The play between two gears in a robot's wrist drive must be set to 0.04 mm at assembly, although the bored housings scatter by more than that. This part sits between a housing and the outer ring of a countershaft's roller bearing, 40 mm across and 12 mm wide. The seat is 46 mm in an iron housing, or 45.975 mm in its aluminium cover. It must let the fitter shift the shaft by up to 0.15 mm either way, and then hold it for good under about 5 kN. The bearing can lose little of its clearance. Four per robot make 6,000 a year.

A ring bored 0.15 mm off centre turns an angle into a shift. With 20° teeth, 0.15 mm of centre distance changes the play by 2 × tan 20° × 0.15 = 0.11 mm, more than the 0.04 mm that has to be set. The fitter finds the angle first, then presses the ring in.

The outside is 46.02 mm, so it stays put in iron by 0.02 mm, and in the aluminium seat by more, which allows for what the seat gains when warm. The bore is 39.99 mm: 0.01 mm tight on the bearing, to save its clearance.

The wall is only 2.9 to 3.2 mm, so the ring is turned from tempered 42CrMo4 tube. It is ground outside, then inside off centre. Both outer edges and one mouth of the bore are chamfered for pressing. A 1.2 mm dimple marks the thick side, which the eye could not find.

The model, in CadQuery:

```python
"""First eccentric."""

import cadquery as cq

LEAD_IN = 0.8
CLOSE = 0.02
outer, width = 40, 12  # the shaft bearing
eccentric = 46
THROW = 0.15
ECCENTRIC_GRIP = 0.01

r, bore = (eccentric + CLOSE) / 2, outer - 4 * THROW

ring = (
    cq.Workplane("XZ")
    .polyline([
        (r - 0.4, 0),
        (r, LEAD_IN),
        (r, width - LEAD_IN),
        (r - 0.4, width),
        (outer / 2 + 0.5, width),
        (bore / 2, width - LEAD_IN),
        (bore / 2, 0),
    ])
    .close()
    .revolve(360, (0, 0), (0, 1))
)

seat = (
    cq.Workplane("XY", origin=(THROW, 0, 0))
    .circle((outer - ECCENTRIC_GRIP) / 2)
    .extrude(width)
)

# Shows the ring's thick side.
eccentric_mark = (
    cq.Workplane("XY", origin=(-(eccentric + outer) / 4, 0, width))
    .circle(1.2 / 2)
    .extrude(-1)
)

result = ring.cut(seat).cut(eccentric_mark)
```
